- 1,200 a year, one for each pendant.
- Joins a pendant to the end of a watch chain or neck chain. These ends need a round opening of 4.8 to 5.4 mm, in a section no thicker than 1.5 mm.
- Hangs in an eye with a 1.8 mm hole, centred 10.6 mm from the middle of the case. The eye's loop is 1.05 mm thick and 2.3 mm wide, and is already closed when this part is fitted.
- The case is 18 mm across and 5 mm thick. This part must fold at least 90° towards either face.
- No heat may be used at fitting, as the case then holds finished glass.
- Load: a 20 N tug on the chain, with this part turned any way round in the eye.
- Rubs on skin and cloth; rose-gold in colour.

With no heat allowed and a closed eye to thread, this has to be a ring with a cut that is twisted open and shut cold. It is one turn of hard-drawn phosphor bronze wire, tumbled to a polish and plated with rose gold, with no nickel beneath, as it rubs on skin. Where the plating wears through, the browner bronze will show.

The bore is 5.1 mm, inside the chain's range. The wire is 1.4 mm, which passes the 1.8 mm hole with 0.4 mm of play and stays under the 1.5 mm limit.

The worst case has the cut at one side, so the opposite side carries the whole pull. The bending moment is 20 N × 3.25 mm = 65 N·mm. On a section modulus of 0.27 mm³ that is 241 MPa; tension and the ring's curve bring it to about 300 MPa. The hard-drawn bronze yields at roughly 500 MPa. A 1.0 mm wire would pass 650 MPa and open.

The cut is 3° wide, or 0.17 mm at the middle of the wire, too narrow for a chain end to slip through.

CAD program (CadQuery, mm):

```python
"""Jump ring."""

import cadquery as cq

RING_R, WIRE_D = 3.25, 1.4  # radius to the middle of the wire
RING_CUT = 3

result = (
    cq.Workplane("XZ")
    .center(0, 0)
    .moveTo(RING_R, 0)
    .circle(WIRE_D / 2)
    .revolve(360 - RING_CUT, (0, 0, 0), (0, 1, 0))
)
```
